Ten shut-off valves in a chemical cabinet share one body design, so 250 are needed a year. It passes at least 5 L/min of strong acid or base at up to 6 bar, and no metal may be wetted. Zero is where the port axis crosses the stem axis. Ports for R3/8 taper fittings face outward at ±33 mm. A diaphragm closes the top: its 40 mm rim lies at a height of 15 mm, and a sealing lip, 32 to 37 mm in diameter, reaches 2.5 mm below that. Its 14 mm poppet shuts at 9 mm and lifts 2.25 mm. A 41.9 mm spigot presses the rim with about 2200 N, from a flange whose face is at 18 mm. A base plate backs the body at -18 mm, and four M4 tie screws on a 43 mm square pull the two together.

PTFE withstands every liquid here, and 250 bodies a year are bored from rod, then milled square and ported. The block is 66 x 56 x 35.5 mm.

The lift sets the seat. A 9 mm bore has the same area as the gap round its edge at 2.25 mm of lift, so neither throttles the other. The seat is a raised ring of 12.5 mm outside diameter in a 32 mm bowl. A 7 mm way beside it leads out; at 5 L/min the liquid runs there at 2.2 m/s. The 9.5 mm port bores pass under the bowl with 3.25 mm of wall between.

The ports' core holes are drilled 15 mm, 0.05 mm over the 14.95 mm minor diameter of an Rp3/8 thread. A 15.5 mm drill would be 0.55 mm over it. The thread's crests would then fall short of the taper stud's roots, and acid under pressure could creep out along them.

PTFE creeps, so the clamp must keep pressing on the seal alone. The top ends at 17.5 mm, 0.5 mm short of the flange, and all 2200 N go into the diaphragm's rim and lip. A 42 mm register centres the spigot. The tie screws pass through 4.5 mm holes outside the wetted space.

The part in CadQuery (millimetres):

```python
"""Valve body."""

import cadquery as cq

SIDES = (-1, 1)
PFA_BORE = 9.5
PORT = 16.66
PORT_PITCH = 1.337
PORT_L = 9
PORT_TAP = PORT_L + 2.5
VALVE_L, VALVE_W, VALVE_BASE, VALVE_TOP = 66, 56, 28, 28  # heights of a valve count from its ports' axis
CLAMP_T, CLAMP_GAP = 10, 0.5  # base and flange, between which the body is clamped; the flange stands clear, and bears only on the diaphragm's rim
BODY_Z, SHOULDER_Z = CLAMP_T - VALVE_BASE, VALVE_TOP - CLAMP_T
BODY_TOP = SHOULDER_Z - CLAMP_GAP
SEAT_Z = 9
RIM_Z = 15
BOWL_D = 32
BOWL_Z = 8
SEAT_D, VALVE_WAYS, WAYS_Z, PORT_ENDS = 12.5, ((9, 0), (7, 12)), -2, (5, 8)  # raised seat; diameter and x of the bowl's two ways; x where the ports end
LIP_D, LIP_H = 37, 2.5  # the diaphragm's sealing lip
REGISTER_D = 42
TIE_PITCH = 43
CLEAR = {3: 3.4, 4: 4.5, 5: 5.5, 6: 6.6, 8: 9}  # ISO 273 medium
PORT_CORE = 15  # the drill for an Rp3/8 thread, whose minor diameter is 14.95
PORT_DRILLED = PORT_TAP + round(1.6 * PORT_PITCH, 1)  # depth of the core hole under the blind thread


def round_bar(d, z0, z1, x=0):
    """A cylinder along z."""
    return cq.Workplane("XY", origin=(x, 0, z0)).circle(d / 2).extrude(z1 - z0)


body = (
    cq.Workplane("XY", origin=(0, 0, BODY_Z))
    .rect(VALVE_L, VALVE_W)
    .extrude(BODY_TOP - BODY_Z)
    .edges("|Z")
    .fillet(3)
    .faces(">Z")
    .workplane()
    .rect(TIE_PITCH, TIE_PITCH, forConstruction=True)
    .vertices()
    .hole(CLEAR[4])
    .cut(round_bar(REGISTER_D, RIM_Z, BODY_TOP))
    .cut(round_bar(LIP_D, RIM_Z - LIP_H, RIM_Z))
    .cut(round_bar(BOWL_D, BOWL_Z, RIM_Z))
    .union(round_bar(SEAT_D, BOWL_Z, SEAT_Z))
)

for side, (d, x), end in zip(SIDES, VALVE_WAYS, PORT_ENDS):
    body = body.cut(round_bar(d, WAYS_Z, SEAT_Z, x))
    port = cq.Workplane("YZ", origin=(side * VALVE_L / 2, 0, 0))
    for bore_d, deep in (
        (PFA_BORE, VALVE_L / 2 - side * end),
        (PORT_CORE, PORT_DRILLED),
        (PORT, PORT_TAP),
    ):
        body = body.cut(port.circle(bore_d / 2).extrude(-side * deep))

result = body
```
